Two of a sprayer's motor pods carry a spray nozzle below. This piece closes such a pod and holds the nozzle. Take z = 0 at the pod's rim, z up.

The pod is 70 mm across. Its rim has four M3 threads at 30.5 mm radius, at 45° to the arm. A speed controller with a 50 mm flat base lies inside on a thermal pad and gives its heat to this piece. It has M3 threads at y = ±21.5.

The nozzle's socket has an M20 x 1.5 internal thread 13 mm deep, and its top face seats at z = -23.9. Two wires with a 4 x 7 mm plug run down the middle. People will grab the nozzle: 50 N sideways, 245 mm down. Water that gets into the pod must get out. 300 a year.

The grab decides the material. 50 N x 0.245 m = 12 N m, which puts about 200 N on one screw. That screw is 12.5 mm outside the boss's cone, and a strip of disc some 25 mm wide bends at about 170 MPa. In 7075 a disc 1.9 mm thick has ample margin for that.

Disc and boss are turned in one piece, so no joint lies where the bending is highest and the controller's heat has a solid path out. The boss is 26 mm across and spreads to 36 mm in a cone where it meets the disc.

Below its shoulder is an M20 stud 11 mm long, short of the socket's 13 mm, so the faces seat before the thread bottoms. A relief groove at the root lets the shoulder close fully. A 12 mm bore passes the plug. Four holes take the pod's screws and two the controller's, and a 3 mm hole near the rim drains the pod. The piece is anodised.

The part in FreeCAD (millimetres):

```python
"""Nozzle lid. Here z = 0 is the disc's underside, 1.9 mm below the pod's rim; STEM_SOCKET_TOP counts from the arm's axis, 17 mm above that underside."""

import math
import FreeCAD as App
import Part
from FreeCAD import Vector

CLEAR = {3: 3.4, 4: 4.5, 5: 5.5}  # clearance holes


def sin(degrees):
    return math.sin(math.radians(degrees))


def cos(degrees):
    return math.cos(math.radians(degrees))


def polar(radius, degrees):
    return radius * cos(degrees), radius * sin(degrees)


def ring_of(radius, count, first=0):
    return [polar(radius, first + 360 * k / count) for k in range(count)]


SLEEVE_D = 34
POD_D = 70
LID_T = 1.9
LID_SCREWS = ring_of(30.5, 4, 45)
DRAIN_D = 3
ESC_SCREWS = [(0, 21.5), (0, -21.5)]
NOZZLE_BOSS_D = 26
NOZZLE_THREAD = 20
NOZZLE_THREAD_L = 11
NOZZLE_WAY = 12
STEM_SOCKET_TOP = -39


def half_section(points):
    """A turned piece's outline as (radius, height) points."""
    corners = [Vector(r, 0, z) for r, z in points]
    return Part.Face(Part.makePolygon(corners + corners[:1]))


DRAIN_AT = (29, 0)
NOZZLE_BOSS_L = -SLEEVE_D / 2 - STEM_SOCKET_TOP
NOZZLE_RELIEF = (17.8, 2.5)  # diameter and width
NOZZLE_LID_OUTSIDE = [(NOZZLE_THREAD / 2 - 1, -NOZZLE_BOSS_L - NOZZLE_THREAD_L), (NOZZLE_THREAD / 2, 1 - NOZZLE_BOSS_L - NOZZLE_THREAD_L),
                      (NOZZLE_THREAD / 2, -NOZZLE_BOSS_L - NOZZLE_RELIEF[1]), (NOZZLE_RELIEF[0] / 2, -NOZZLE_BOSS_L - NOZZLE_RELIEF[1]),
                      (NOZZLE_RELIEF[0] / 2, -NOZZLE_BOSS_L), (NOZZLE_BOSS_D / 2, -NOZZLE_BOSS_L),
                      (NOZZLE_BOSS_D / 2, -5), (NOZZLE_BOSS_D / 2 + 5, 0), (POD_D / 2, 0), (POD_D / 2, LID_T)]

section = half_section([(NOZZLE_WAY / 2, NOZZLE_LID_OUTSIDE[0][1]), *NOZZLE_LID_OUTSIDE, (NOZZLE_WAY / 2, LID_T)])
lid = section.revolve(Vector(0, 0, 0), Vector(0, 0, 1), 360)
holes = [Part.makeCylinder(CLEAR[3] / 2, LID_T, Vector(x, y, 0)) for x, y in LID_SCREWS + ESC_SCREWS]
holes.append(Part.makeCylinder(DRAIN_D / 2, LID_T, Vector(*DRAIN_AT, 0)))
lid = lid.cut(holes)

result = lid
Part.show(result)
```
